On top of a machine's steel bridge beam, a drag chain's lower run needs something to lie on. The chain is 122 mm wide and 16 mm high, and its centreline runs 12 mm behind that of the 100 mm wide beam. Its fixed bracket, 30 mm long, is held by two M5 screws 40 mm apart into the beam, 15 mm behind the bracket's front end. From that end the run stretches up to 625 mm when the carriage is at its far limit, and the beam ends at 650 mm. The chain rolls on and off all day, pulled at up to 833 mm/s, and must not wander sideways. The yearly number is 120.

The chain is wider than the beam and set back, so it overhangs the rear edge by 23 mm. I put a shallow channel under it, folded from 2 mm DC01 and welded to the beam.

It is 134 mm wide outside, which leaves 130 mm inside and 4 mm beside the chain on each side. The lips stand 18 mm above the channel's floor, just higher than the chain, and they also stiffen the overhanging part.

The length is 670 mm: 30 mm under the bracket and 640 mm for the run, 15 mm more than it needs. The two holes are 6.6 mm for M5 screws, so a small error in welding does not hide the threads in the beam. Two bends and one laser cut make it.

CAD program (CadQuery, mm):

```python
"""Chain tray."""

import cadquery as cq

THICK = 2
LIP = 20
CHAIN_W = 90
CHAIN_H = 16
CHAIN_STRAIGHT = 640
CLEAR = {3: 3.4, 4: 4.5, 5: 5.5, 6: 6.6, 8: 9, 10: 11, 12: 13.5}


def about(length, centre=0):
    return centre - length / 2, centre + length / 2


CHAIN_FOOT_HOLES = [(-15, y) for y in about(40)]

y0, y1 = about(CHAIN_W + 2 * CHAIN_H + 12)
bend = 2 * THICK  # outer bend radius; the inner one is THICK

tray = (
    cq.Workplane("YZ", origin=(-30, 0, 0))
    .moveTo(y0, LIP)
    .lineTo(y0, bend)
    .tangentArcPoint((y0 + bend, 0), relative=False)
    .lineTo(y1 - bend, 0)
    .tangentArcPoint((y1, bend), relative=False)
    .lineTo(y1, LIP)
    .lineTo(y1 - THICK, LIP)
    .lineTo(y1 - THICK, bend)
    .tangentArcPoint((y1 - bend, THICK), relative=False)
    .lineTo(y0 + bend, THICK)
    .tangentArcPoint((y0 + THICK, bend), relative=False)
    .lineTo(y0 + THICK, LIP)
    .close()
    .extrude(CHAIN_STRAIGHT + 30)
)
foot_holes = cq.Workplane("XY").pushPoints(CHAIN_FOOT_HOLES).circle(CLEAR[6] / 2).extrude(THICK)

result = tray.cut(foot_holes)
```
